This is the upper shelf of a folding cart: 490 N spread over it, 200 N pushes at its handles, used outdoors, 500 a year. The front (−y) stays open for a hinged panel. Datum: centre of the underside.

- Post sockets at (347, ±232) and (−347, ±187): 43 mm bodies come up through the floor, with 66 mm flanges beneath and four M4 screws on a 54 mm circle. A stiffening plate on the floor round each also needs two M4 studs, 46 toward mid-length, at y offsets +26 and −11 (signs reversed at −x).
- Three hinges, x = 0 and ±300, axis y = −274, z = 1; M4 holes 13.5 behind it (22.5 either side) and 15.5 (centre).
- Panel pins, 6 mm: y = −260, z = 51.
- Handles, +x end: M6, y = ±49 and ±211, z = 31.
- Case plungers, 9 mm seats, z = 57: y = ±202 at +x, ±157 at −x.
- Rear accessory plates: x = ±210, z = 38, bosses 99.4 × 27.4, screws 120 apart.
- Cables and straps: in the back wall, 32 mm holes at x = ±315 and a 132 mm strap slot at x = 0, all at z = 48; in each end, a 46 × 42 port at y = 0, z = 36, of which the handles' feet leave a width of 30 clear at +x.
- Packed, it closes on a 790 × 550 rim.

One long side must stay open, so this tray has three walls: the back and the two ends, folded up with the floor from 2.5 mm 5052-H32. The outline is 790 × 550 mm, to meet the other rim. The walls are 73 mm high, which leaves room above the case plungers at 57 mm.

The floor stops at y = −270.7, 3.3 mm behind the hinge axis, so the knuckles have room to turn. The end walls run on to the same line and hold 7 mm holes for the panel's 6 mm pins.

The sockets pass through 43.5 mm holes. Their flanges lie under the floor, so weight presses the floor onto them and the screws only clamp. The holes for studs and plungers are cut undersize and drilled to size, because clinched parts need a closer hole than the laser leaves, and they are masked from the powder coat.

With the panel down, the front edge has no beam. Its sag under full load needs a test.

CAD program (CadQuery, mm):

```python
"""Top tray."""

import cadquery as cq

LENGTH = 790
WIDTH = 550
WALL = 73
DECK = 175
T, BEND_R = 2.5, 2.5  # all sheet pieces
EDGE = T + BEND_R
END = LENGTH / 2
SIDE = WIDTH / 2
TAB, TAB_GAP, RELIEF = 28, 0.2, 10  # corner tabs wrap round the end walls; their screws draw the bending gap shut
TAB_X, TAB_Y, TAB_Z = END + TAB_GAP, SIDE - 15, (19, 52)
CABLE_D, CABLE_X, CABLE_Z = 32, 315, 48
STRAP_L, STRAP_W, STRAP_HEAD, STRAP_NECK = 132, 14, (54, 16.5), 43
PORT = (46, 42, 8)
PORT_Z = 36
M4, M5, M6 = 4.5, 5.5, 6.6  # clearance holes
PLATE_X, PLATE_Z, PLATE_SCREWS, WINDOW = 210, 38, 120, (100, 28)
GRIP_SCREWS = 162
GRIP_Y = 130
UPPER_GRIP_Z = 31
HINGE_X = (-300, 0, 300)
LEAF_T = 1.2
KNUCKLE_R = 2.7
HINGE_GAP = 3.3
HINGE_HOLES = [(-22.5, 13.5), (0, 15.5), (22.5, 13.5)]
HINGE_Y = -SIDE + T + LEAF_T - KNUCKLE_R
LATCH_Z = 51
PLUNGER_SEAT = 9
KEEPER_D = 7
POST_X = 347
RIGHT_Y = 232
LEFT_Y = 187
PIVOT_Z = 212
SOCKET_PCD = 54
SOCKET_D = 43
STUD_D, STUDS = 4, [(-46, 26), (-46, -11)]  # clinched flush into the floor
EAR_Y = 30
EAR_Z = 52
RIM = DECK + WALL - PIVOT_Z
CASE_Z = WALL - (EAR_Z - RIM)  # turned over, this tray locks to lugs on the lower one, with holes 16 above its rim
CASE_PLUNGERS = [(x, s * (y - EAR_Y)) for x, y in ((END, RIGHT_Y), (-END, LEFT_Y)) for s in (-1, 1)]
CORNERS = [(POST_X, -RIGHT_Y, 0), (POST_X, RIGHT_Y, 0), (-POST_X, LEFT_Y, 180), (-POST_X, -LEFT_Y, 180)]
corners = [cq.Location((x, y, 0), (0, 0, 1), turn) for x, y, turn in CORNERS]


def mirrored(half):
    """An outline that is symmetric about its y axis, from its right half."""
    return half + [(-x, y) for x, y in reversed(half)]


def at_corners(points):
    """The points, placed in the frame of each corner."""
    return [corner * cq.Location((x, y, 0)) for corner in corners for x, y in points]


def bend(centre, start, end, length):
    """A right-angle bend about centre, from one direction to the other."""
    k = 0.5**0.5
    normal = cq.Vector(*start).cross(cq.Vector(*end))
    return (
        cq.Workplane(cq.Plane(centre, start, normal))
        .moveTo(BEND_R, 0)
        .lineTo(EDGE, 0)
        .threePointArc((EDGE * k, EDGE * k), (0, EDGE))
        .lineTo(0, BEND_R)
        .threePointArc((BEND_R * k, BEND_R * k), (BEND_R, 0))
        .close()
        .extrude(length / 2, both=True)
    )


def strap_slot():
    x, y = STRAP_HEAD
    return (
        cq.Workplane("XZ", origin=(0, SIDE + 1, CABLE_Z))
        .moveTo(-STRAP_NECK, STRAP_W / 2)
        .lineTo(STRAP_NECK, STRAP_W / 2)
        .lineTo(x, y)
        .threePointArc((STRAP_L / 2, 0), (x, -y))
        .lineTo(STRAP_NECK, -STRAP_W / 2)
        .lineTo(-STRAP_NECK, -STRAP_W / 2)
        .lineTo(-x, -y)
        .threePointArc((-STRAP_L / 2, 0), (-x, y))
        .close()
        .extrude(T + 2)
        .edges("|Y")
        .fillet(2)
    )


def fixed_wall():
    """The back wall, with its cut-outs and the two tabs that wrap round the end walls."""
    half = TAB_X - BEND_R - RELIEF + EDGE
    reach = TAB_X - BEND_R
    plates = (-PLATE_X, PLATE_X)
    wall = (
        cq.Workplane("XZ", origin=(0, SIDE, 0))
        .polyline(mirrored([(half, EDGE), (reach, RELIEF), (reach, WALL)]))
        .close()
        .pushPoints([(-CABLE_X, CABLE_Z), (CABLE_X, CABLE_Z)])
        .circle(CABLE_D / 2)
        .pushPoints([(x, PLATE_Z) for x in plates])
        .slot2D(*WINDOW)
        .pushPoints([(x + s * PLATE_SCREWS / 2, PLATE_Z) for x in plates for s in (-1, 1)])
        .circle(M5 / 2)
        .extrude(T)
        .cut(strap_slot())
    )
    tab = (
        cq.Workplane("YZ", origin=(TAB_X, 0, 0))
        .moveTo(SIDE - TAB, RELIEF)
        .rect(TAB - EDGE, WALL - RELIEF, centered=False)
        .pushPoints([(TAB_Y, z) for z in TAB_Z])
        .circle(M5 / 2)
        .extrude(T)
        .edges("|X")
        .edges("<Y")
        .fillet(2)
        .union(bend((reach, SIDE - EDGE, (RELIEF + WALL) / 2), (0, 1, 0), (1, 0, 0), WALL - RELIEF))
    )
    foot = bend((0, SIDE - EDGE, EDGE), (0, 0, -1), (0, 1, 0), 2 * half)
    return wall.union(tab).union(tab.mirror("YZ")).union(foot)


def end_wall(holes):
    """The right end wall, open at the front; holes are (y, z, diameter)."""
    back, root = SIDE - EDGE, SIDE - RELIEF
    front = HINGE_Y + HINGE_GAP
    outline = (
        cq.Workplane("YZ", origin=(END - T, 0, 0))
        .polyline([(front, EDGE), (root, EDGE), (back, RELIEF), (back, WALL), (front, WALL)])
        .close()
    )
    for y, z, d in holes:
        outline = outline.pushPoints([(y, z)]).circle(d / 2)
    wall = outline.extrude(T).edges("|X").edges(">Z").edges("<Y").fillet(3)

    width, height, radius = PORT
    port = (
        cq.Workplane("YZ", origin=(END - T - 1, 0, PORT_Z))
        .rect(width, height)
        .extrude(T + 2)
        .edges("|X")
        .fillet(radius)
    )
    foot = bend((END - EDGE, (root + front) / 2, EDGE), (0, 0, -1), (1, 0, 0), root - front)
    return wall.cut(port).union(foot)


FLOOR_CORNER = [(END - EDGE, SIDE - RELIEF), (TAB_X - BEND_R - RELIEF + EDGE, SIDE - EDGE)]
GRIP_HOLES = [s * GRIP_Y + k * GRIP_SCREWS / 2 for s in (-1, 1) for k in (-1, 1)]
SOCKET_R = SOCKET_PCD / 2

floor = (
    cq.Workplane("XY")
    .polyline(mirrored([(END - EDGE, HINGE_Y + HINGE_GAP)] + FLOOR_CORNER))
    .close()
    .pushPoints(at_corners([(0, 0)]))
    .circle(SOCKET_D / 2 + 0.25)
    .pushPoints(at_corners([(SOCKET_R, 0), (0, SOCKET_R), (-SOCKET_R, 0), (0, -SOCKET_R)]))
    .circle(M4 / 2)
    .pushPoints(at_corners(STUDS))
    .circle(STUD_D / 2)
    .pushPoints([(x + dx, HINGE_Y + dy) for x in HINGE_X for dx, dy in HINGE_HOLES])
    .circle(M4 / 2)
    .extrude(T)
)

both = [(TAB_Y, z, M5) for z in TAB_Z] + [(-TAB_Y, LATCH_Z, KEEPER_D)]
right, left = (both + [(y, CASE_Z, PLUNGER_SEAT) for x, y in CASE_PLUNGERS if x * s > 0] for s in (1, -1))

result = (
    floor.union(fixed_wall())
    .union(end_wall(right + [(y, UPPER_GRIP_Z, M6) for y in GRIP_HOLES]))
    .union(end_wall(left).mirror("YZ"))
)
```
